Two swivel castors under the front of a serving robot need a common mount, raised above its floor plate on spacers 14 mm across and 25 mm high. Measured from the middle between the castors, with y forward, their M10 stems stand at (±86, 0), 15 mm long with 8.4 mm nuts; the M6 spacer screws are at (±158, -12) and (0, ±28), and a sensor bracket is held by M4 screws at (±124, -6). In hard braking each castor pushes up with as much as 350 N, 22 mm off its swivel axis in any direction; the round shell, of 235 mm inner radius, is centred at (0, -152), and 2,000 mounts are needed a year.

The castor's stem sets the thickness: 15 mm less the 8.4 mm nut leaves 6.6 mm, so I take 6 mm plate and the nut gets its full thread.

Between a middle and an outer spacer, 350 N at the stem bends the plate by 350 x 86 x 72 / 158 = 13.7 N m, and the castor's offset adds up to 4.2 N m. At the stem hole 51 mm of steel remain across the plate, with a section modulus of 305 mm3. That makes about 59 MPa, a quarter of what S235 yields at.

The outline is 340 mm long and about 80 mm deep in the middle, where two screws sit one behind the other. It tapers to the single screw at each end, which keeps it inside the round shell. It is laser-cut flat, with clearance holes for stems and spacer screws, and M4 threads for the bracket tapped straight into the plate. Zinc plating finishes it.

The model, in CadQuery:

```python
"""Front castor bridge."""

import cadquery as cq

SIDES = (1, -1)  # the robot's right, then its left
CLEAR = {3: 3.4, 4: 4.5, 5: 5.5, 6: 6.6, 10: 10.5}  # ISO 273 clearance holes
PLATE_T = 6
CASTOR_PAIRS = ((86, -152), (100, 180))
BRIDGE_BOLTS = (((158, -12), (-158, -12), (0, -28), (0, 28)), ((170, -48), (-170, -48), (0, -30), (0, 12)))  # from the middle between two castors, y outward
BRIDGE_PLANS = (((0, -40, 60), (170, -24, 12), (170, 2, 12), (130, 24, 20), (0, 40, 60)), ((125, -74, 30), (162, -86, 12), (188, -48, 12), (110, 22, 20)))
LIDAR_BOLT_X = 124


def both(points):
    """Points on the right, and their twins on the left."""
    return [(side * p[0], *p[1:]) for side in SIDES for p in points]


def closed(half):
    """The corners of a symmetric outline, from those of its +x half."""
    return [*half, *((-x, y, r) for x, y, r in reversed(half) if x)]


LIDAR_BOLT_Y = -146
LIDAR_BOLTS = both([(LIDAR_BOLT_X, CASTOR_PAIRS[0][1] - LIDAR_BOLT_Y)])  # in the front bridge


def castor_bridge(end, *more_holes):
    corners = closed(BRIDGE_PLANS[end])
    plate = cq.Workplane("XY").polyline([(x, y) for x, y, _ in corners]).close().extrude(PLATE_T)
    for x, y, radius in corners:
        plate = plate.edges("|Z").edges(cq.selectors.NearestToPointSelector((x, y, PLATE_T / 2))).fillet(radius)

    holes = ((CLEAR[10], both([(CASTOR_PAIRS[end][0], 0)])), (CLEAR[6], BRIDGE_BOLTS[end]), *more_holes)
    for diameter, places in holes:
        plate = plate.faces(">Z").workplane(origin=(0, 0, 0)).pushPoints(places).hole(diameter)
    return plate


result = castor_bridge(0, (4, LIDAR_BOLTS))
```
